- A second handhold on the right handlebar of a cross trainer, nearer the user than the bar's top.
- Datum: a point on the bar's axis, 28 mm short of its tip. z runs along the bar to the tip, x square to it, down and toward the user, y completes a right-handed set. The bar is steel tube, 32 mm across.
- The hand's line runs from about (192, 0, -92) to (201, 64, -217) mm.
- A soft sleeve goes over the handhold and a push-in plug closes its end.
- Load: 400 N in any direction at the free end, with a factor of 1.5 against yield.
- Swings with the bar about once a second; sweaty hands.
- 2,000 a year.

The handhold is a cantilever some 300 mm long, so its root decides the tube. At 400 N x 0.30 m = 120 Nm, a 28 x 2 mm tube with 0.99 cm³ sees 121 MPa. S355 steel gives a factor of 2.9 on the tube, which leaves something for the weld.

A 28 mm tube also makes a comfortable grip once it has its sleeve. The first leg leaves the bar 26° off square, and a single bend of 70 mm radius, two and a half diameters, turns it 64° into the hand's line. One bend keeps the piece flat in its own plane, so it needs no twist setting on the bender. The straights, about 160 and 97 mm, leave room for the clamps.

The root is coped with a 32 mm cutter along the bar's axis, so the inner half of its wall sits on the bar all round. On the two flanks the tube starts too far out for a full cope, and its outer edge stands up to 0.6 mm off the bar; the weld runs all round and fills that. The far end is cut square for the plug. It is powder coated with the bar.

The model, in FreeCAD:

```python
"""Inner grip right."""

import math

import FreeCAD as App
import Part
from FreeCAD import Vector

RIGHT = 1
HORN = 9  # the tube starts this far from the bar's axis, before it is coped
BAR_D = 32
BAR_WALL = 2
BAR_BEND = 70
BAR_PATH = [Vector(0, -130, 0), Vector(-112, 165, 270), Vector(110, 487, 202), Vector(141, 535, 45)]
INNER_D, INNER_FROM_TIP, INNER_PATH = 28, 28, [Vector(23, 347, 92), Vector(-59, 338, 206)]


def toward(a, b, length):
    return a + (b - a).normalize() * length


def handed(points, s):
    return [Vector(p.x, p.y, s * p.z) for p in points]


def inner_plane(s):
    """At the root of the inner grip, z along the handlebar's top."""
    corner, tip = handed(BAR_PATH[2:], s)
    root, along = toward(tip, corner, INNER_FROM_TIP), (tip - corner).normalize()
    away = handed(INNER_PATH, s)[0] - root
    x = (away - along * away.dot(along)).normalize()
    return App.Placement(root, App.Rotation(x, along.cross(x), along, "ZXY"))


def inner_path(s):
    to_local = inner_plane(s).inverse()
    return [Vector(0, 0, 0), *(to_local.multVec(p) for p in handed(INNER_PATH, s))]


def shortened(path, start, end):
    return [toward(path[0], path[1], start), *path[1:-1], toward(path[-1], path[-2], end)]


def bent_line(path, radius):
    """Two straight runs joined by a tangent arc."""
    start, corner, end = path
    back, ahead = (start - corner).normalize(), (end - corner).normalize()
    half = (corner - start).getAngle(end - corner) / 2
    setback = radius * math.tan(half)
    a, b = corner + back * setback, corner + ahead * setback
    middle = corner + (back + ahead).normalize() * (radius / math.cos(half) - radius)
    return Part.Wire([
        Part.LineSegment(start, a).toShape(),
        Part.Arc(a, middle, b).toShape(),
        Part.LineSegment(b, end).toShape(),
    ])


def bent(d, wall, path, radius):
    centre = bent_line(path, radius)
    along = path[1] - path[0]
    outer, inner = (
        centre.makePipeShell([Part.Wire([Part.Circle(path[0], along, r).toShape()])], True, False)
        for r in (d / 2, d / 2 - wall)
    )
    return outer.cut(inner)


s = RIGHT

grip = bent(INNER_D, BAR_WALL, shortened(inner_path(s), HORN, 0), BAR_BEND)
grip = grip.cut(Part.makeCylinder(BAR_D / 2, 4 * BAR_D, Vector(0, 0, -2 * BAR_D)))

result = grip
Part.show(result)
```
